We need a seat for the servo that turns a robot's head. It stands on four posts.

Datum: the middle of the posts' pattern, level with their ends. The posts are tapped M3 and stand 45 mm either side and 26 mm ahead and behind. A card cover lies level with their ends and may not be touched by the servo.

The servo stands upright, its output on top and its case centred on the datum. The case is 40.4 x 20 mm, its long side across the robot. The ears are 54.5 mm long and 2.5 mm thick, with holes on 49.5 x 10 mm. The case reaches 26.7 mm below the ears, and its lead leaves one short end near the bottom.

The head weighs 0.27 kg with its load. The servo can turn it with up to 1 N m, and your part takes the reaction. Servo and seat should come off upwards as one unit, with a screwdriver. Indoors, 10 a year.

The servo hangs 29.2 mm below the upper face of its ears, so the seat must lift it off the posts. A hat section does that in one piece of 2 mm aluminium 5052, laser-cut and bent four times.

At 37 mm height the top's underside is 35 mm up, and the case clears the card by 5.8 mm. The legs stand 69 mm apart inside, room for the 54.5 mm ears and the lead. The ends are open, so the lead gets out. The servo drops in from below through a 40.9 x 20.5 mm opening until its ears meet the top.

The load is light: 1 N m on posts 52 mm from the middle is 5 N a screw. The legs are 62 mm long at the bottom and taper to 44 mm at the top.

The flanges, 146 x 92 mm overall, have four countersunk holes for M3 screws from above, so the deck lifts off with the servo in it. Four 5 mm holes near the corners are spare.

The part in CadQuery (millimetres):

```python
"""Deck. Its flanges lie on z = 0; the pan servo hangs through the middle of its top."""

import cadquery as cq

SHEET = 2
BEND_R = 2
BEND = BEND_R + SHEET  # from a bend's outside corner to where the flat begins
M3_CLEAR = 3.4
SERVO_L = 40.4
SERVO_W = 20
SERVO_HX = 49.5
SERVO_HY = 10
SERVO_PLAY = 0.5
EAR_HOLES = [(x * SERVO_HX / 2, y * SERVO_HY / 2) for x in (-1, 1) for y in (-1, 1)]
DECK_W, DECK_L, DECK_H, DECK_SPAN = 146, 92, 37, 73
DECK_TOP_L, DECK_LEG_L, DECK_CORNER_R, DECK_STEP = 44, 62, 6, 3
DECK_HOLE_X, DECK_HOLE_Y, DECK_HOLE_D = 65, 37, 5
DECK_SCREWS = [(x, y) for x in (-45, 45) for y in (-26, 26)]  # countersunk flush, from above
DECK_SINK = 6


def both_sides(x, y):
    return [(-x, y), (x, y)]


def mirrored(points):
    """Closed outline's points, from those of its right half."""
    return points + [(-x, y) for x, y in reversed(points)]


leg = DECK_SPAN / 2
side = [(leg, DECK_H), (leg, SHEET), (DECK_W / 2, SHEET), (DECK_W / 2, 0), (leg - SHEET, 0), (leg - SHEET, DECK_H - SHEET)]
edge = [(DECK_L / 2, 0), (DECK_L / 2, SHEET), (DECK_LEG_L / 2, SHEET), (DECK_LEG_L / 2, BEND + 2), (DECK_TOP_L / 2, DECK_H - BEND - 2), (DECK_TOP_L / 2, DECK_H)]
flange = DECK_SPAN / 2 + BEND_R + DECK_STEP

# bent sheet: the insides of the bends, then their outsides
sheet = (
    cq.Workplane("XZ")
    .polyline(mirrored(side)).close()
    .extrude(DECK_L / 2, both=True)
    .edges("|Y")
    .filter(lambda e: abs(e.Center().x) < flange and SHEET / 2 < e.Center().z < DECK_H - SHEET / 2)
    .fillet(BEND_R)
    .edges("|Y")
    .filter(lambda e: abs(e.Center().x) < flange and not SHEET / 2 < e.Center().z < DECK_H - SHEET / 2)
    .fillet(BEND)
)

profile = cq.Workplane("YZ").polyline(mirrored(edge)).close().extrude(DECK_W / 2, both=True)

plan = (
    cq.Workplane("XY")
    .rect(DECK_W, DECK_LEG_L)
    .extrude(DECK_H)
    .union(
        cq.Workplane("XY")
        .pushPoints(both_sides((flange + DECK_W / 2) / 2, 0))
        .rect(DECK_W / 2 - flange, DECK_L)
        .extrude(DECK_H)
    )
    .edges("|Z").edges("<Y or >Y")
    .fillet(DECK_CORNER_R)
    .edges("|Z")
    .filter(lambda e: abs(e.Center().y) < DECK_LEG_L / 2 + 1 and abs(e.Center().x) < flange + 1)
    .fillet(SHEET)
)

deck = (
    sheet.intersect(profile)
    .intersect(plan)
    .copyWorkplane(cq.Workplane("XY", origin=(0, 0, DECK_H)))
    .rect(SERVO_L + SERVO_PLAY, SERVO_W + SERVO_PLAY)
    .cutThruAll()
    .pushPoints(EAR_HOLES)
    .hole(M3_CLEAR)
    .copyWorkplane(cq.Workplane("XY", origin=(0, 0, SHEET)))
    .rarray(2 * DECK_HOLE_X, 2 * DECK_HOLE_Y, 2, 2)
    .hole(DECK_HOLE_D)
    .pushPoints(DECK_SCREWS)
    .cskHole(M3_CLEAR, DECK_SINK, 90)
)

result = deck
```
